A floor robot's dust drawer is locked by a slider in its rear face, which a finger pushes down. Datum: x = 0 on the centreline, y rearward from the middle of the guide slot, z = 0 at the underside of the drawer's cover. Sizes in mm.

- Guide slot 38.9 wide and 2.44 thick at z = 0. It runs down to z = -30.8, where its draft of 0.6 degrees a side leaves 38.3 by 1.8. The cover is open over the middle 33.8.
- Behind the slot a pocket 34 wide runs to the drawer's face, at y = 13.8 on the centreline. The window in that face is 33.8 wide and starts at z = -22.8.
- The fixed catch is 22 wide, with its front face at y = 0.9 and lower edge at z = 2.8. Its rear slopes, to push the latch down as the drawer closes.
- A spring 5 across and 10.5 long stands on the pocket's floor at y = 5.8 and pushes up with a few newtons.
- Hold against a 30 N tug on the drawer.
- Dust and damp fingers.
- 100,000 a year.

Sliding without grease in an ABS guide calls for acetal. One moulding joins finger scoop, guide plate and tooth.

The plate is 1.6 mm thick and 38 mm wide, with 0.4 mm of play on each face at the top of the slot and, by the slot's draft, 0.1 mm at its floor. Its ears stop against the cover at the top. They end 28.3 mm below it, which leaves 2.5 mm of travel above the pocket's floor.

The tooth is 16 mm wide and rises to z = 4.6, 1.8 mm past the catch's lower edge. The travel frees it with 0.7 mm to spare. Its front slopes, to ride under the catch on closing. A 30 N tug bends it at 30 x 1.9 / 6.8 = 8 MPa.

The scoop is 28 mm wide inside and 13 mm deep, with a floor to press on, and its face follows the drawer 0.3 mm below the surface. Its walls taper by 6 degrees, so the mould's core draws straight out. A small rib ahead of the spring keeps it from walking forward.

The model, in CadQuery:

```python
"""Latch. A finger scoop that slides down; its tooth stands ahead of the fixed catch.
The origin lies on the floor under the robot's centre, with y forward and z up. The brief's datum is at y = -137.8, z = 63.6, and its y runs the other way."""

import cadquery as cq

WALL = 2  # scoop, and the drawer's cover
DRAFT = 0.6  # degrees
TOP_Z = 79
BOX_R = 151.6
BOX_TOP_Z = 65.6
BAY_TOP_Z = 66.4
PORT_Z = (12.8, 31)
LATCH_W, LATCH_Z, LATCH_R = 32.4, 43.3, 6
LATCH_TRAVEL, LATCH_BACK_Y, LATCH_EAR, TOOTH_Z = 2.5, (-138.6, -137), 19, 68.2
LATCH_SPRING_D = 5
BOX_WALL = 1.8
TUB_TOP_Z = BOX_TOP_Z - WALL
POCKET_Z = PORT_Z[1] + BOX_WALL
FAR = 200  # clear of everything


def latch_outline(top, gap=0):
    x, z = LATCH_W / 2 + gap, LATCH_Z - gap
    return (
        cq.Sketch()
        .polygon([(-x, z), (x, z), (x, top), (-x, top), (-x, z)])
        .vertices("<Y")
        .fillet(LATCH_R + gap)
    )


back, front = LATCH_BACK_Y
latch_top = BOX_TOP_Z - 0.2

# scoop, open at the top and towards the finger
scoop = (
    cq.Workplane("XZ", origin=(0, back, 0))
    .placeSketch(latch_outline(latch_top))
    .extrude(back + BOX_R, taper=DRAFT)
)
hollow = (
    cq.Workplane(cq.Plane((0, -BOX_R, 0), (-1, 0, 0), (0, 1, 0)))
    .placeSketch(latch_outline(FAR, -WALL))
    .extrude(back + BOX_R, taper=6)
)
drawer_curve = cq.Workplane("XY").circle(BOX_R - 0.3).extrude(TOP_Z)
scoop = scoop.cut(hollow).intersect(drawer_curve)

# guide plate
ear_z = POCKET_Z + LATCH_TRAVEL
plate = (
    cq.Workplane("XZ", origin=(0, front, (ear_z + TUB_TOP_Z) / 2))
    .rect(2 * LATCH_EAR, TUB_TOP_Z - ear_z)
    .extrude(front - back)
    .edges("|Y")
    .fillet(1)
)
neck = (
    cq.Workplane("XZ", origin=(0, front, (60 + latch_top) / 2))
    .rect(LATCH_W, latch_top - 60)
    .extrude(front - back)
)

tooth = (
    cq.Workplane("YZ")
    .polyline([(back, latch_top), (back, TOOTH_Z), (back + 0.5, TOOTH_Z), (front, BAY_TOP_Z), (front, latch_top)])
    .close()
    .extrude(8, both=True)
)

# stops the spring from walking forward
spring_stop = (
    cq.Workplane("XZ", origin=(0, back, LATCH_Z - 1))
    .rect(LATCH_SPRING_D - 1.6, 2.4)
    .extrude(2.2)
)

result = scoop.union(plate.union(neck)).union(tooth).union(spring_stop)
```
